A 0.32 kg battery pack, 43 mm wide, is strapped up against the flat underside of a metal guard, and two of these parts go between them, one under each 12 mm wide strap, both glued to the guard. The guard is 42 mm wide, its centreline 1.5 mm to one side of the pack's. Between the two straps a plate 2.5 mm thick lies against the guard's underside, and the pack must not touch it. At the tighter strap there are 14 mm of flat guard along the pack. The pack must stay put when the robot bumps into things, and its soft cells must not be dented. 2,000 a year.

Soft cells need a soft seat, and the strap needs something springy to pull against. Foam does both, die cut from 6 mm sheet in one stroke.

The strap squeezes the pad by a third, to 4 mm. That keeps the pack 1.5 mm clear of the 2.5 mm plate and keeps the strap tight.

Along the pack the pad is 12 mm, as wide as the strap, so the pull passes straight through it, and it fits the 14 mm of flat. Across the pack it is 36 mm. Centred on the pack, it stays within the guard by 1.5 mm on the near side and 4.5 mm on the other. The 2 mm corner radii keep the corners from lifting.

The part in build123d (millimetres):

```python
"""Battery pad. Drawn at its free thickness; the strap squeezes it by a third."""

from build123d import *

PAD_W = 36
PAD_L = 12
PAD_T = 6
PAD_R = 2


def flat_piece(outline, thickness, *hole_sets):
    with BuildPart() as piece:
        with BuildSketch():
            add(outline)
            for d, holes in hole_sets:
                with Locations(*holes):
                    Circle(d / 2, mode=Mode.SUBTRACT)
        extrude(amount=thickness)
    return piece.part


def rounded(width, length, radius, centre=(0, 0)):
    with BuildSketch() as outline:
        with Locations(centre):
            RectangleRounded(width, length, radius)
    return outline.sketch


result = flat_piece(rounded(PAD_W, PAD_L, PAD_R), PAD_T)
```
